A mower's deck rises and falls 180 mm and must stay upright while its lift links drag it backward. Two upright guides on the deck do this, running between grooved rollers on the frame. We want 600 of these guides a year.

Heights are from the deck's top face. The guide stands on a rib 42 mm below it, held by an M16 bolt from underneath, and passes through a welded collar whose top is at 5 mm. The bought rollers are grooved for 25.4 mm. Their axes lie between 115 mm (deck up) and 295 mm (deck down). On a 35° bank they press with 1.75 kN at 115 mm and 1.0 kN at 225 mm. The top end needs a stop that catches the deck on the rollers if a link fails. Rain, dust and clippings reach everything.

Steel rollers on a narrow line of contact would groove soft bar, and rust would spoil the track. I use hardened, chromed shafting of 25.4 mm, bought to size, so no turning or grinding is left to do.

The highest moment comes at mid-height: 1.0 kN x 220 mm above the collar = 220 N m. The section has 1,609 mm³, so the stress is 137 MPa.

The length is 382 mm. With the deck right down, 45 mm still stands above the rollers' axes.

Each end is drilled and tapped M16, 34 mm deep. The lower thread takes the bolt through the rib. The upper one takes a stud with a washer that is wider than the rod, which is the stop. Both threads are cut on the axis, in the core below the hard skin.

CAD program (CadQuery, mm):

```python
"""Guide rod. The origin is the middle of its lower end, 42 mm below the deck's top face; z points up."""

import cadquery as cq

PITCH = {3: 0.5, 4: 0.7, 5: 0.8, 6: 1, 8: 1.25, 10: 1.5, 12: 1.75, 16: 2}
GUIDE_D = 25.4
GUIDE_L = 382
GUIDE_TAP = 34


def tap_drill(d):
    return round(d - PITCH[d], 1)


def tapped(d, depth):
    """A blind thread, with the tap drill running on three pitches and ending in its point."""
    core, end = tap_drill(d) / 2, depth + 3 * PITCH[d]
    return (
        cq.Workplane("XZ")
        .polyline([(0, 0), (d / 2, 0), (d / 2, depth), (core, depth), (core, end), (0, end + 0.6 * core)])
        .close()
        .revolve(360, (0, 0, 0), (0, 1, 0))
    )


def make_guide_rod():
    thread = tapped(16, GUIDE_TAP)
    return (
        cq.Workplane("XY")
        .circle(GUIDE_D / 2)
        .extrude(GUIDE_L)
        .cut(thread)
        .cut(thread.mirror("XY").translate((0, 0, GUIDE_L)))
    )


result = make_guide_rod()
```
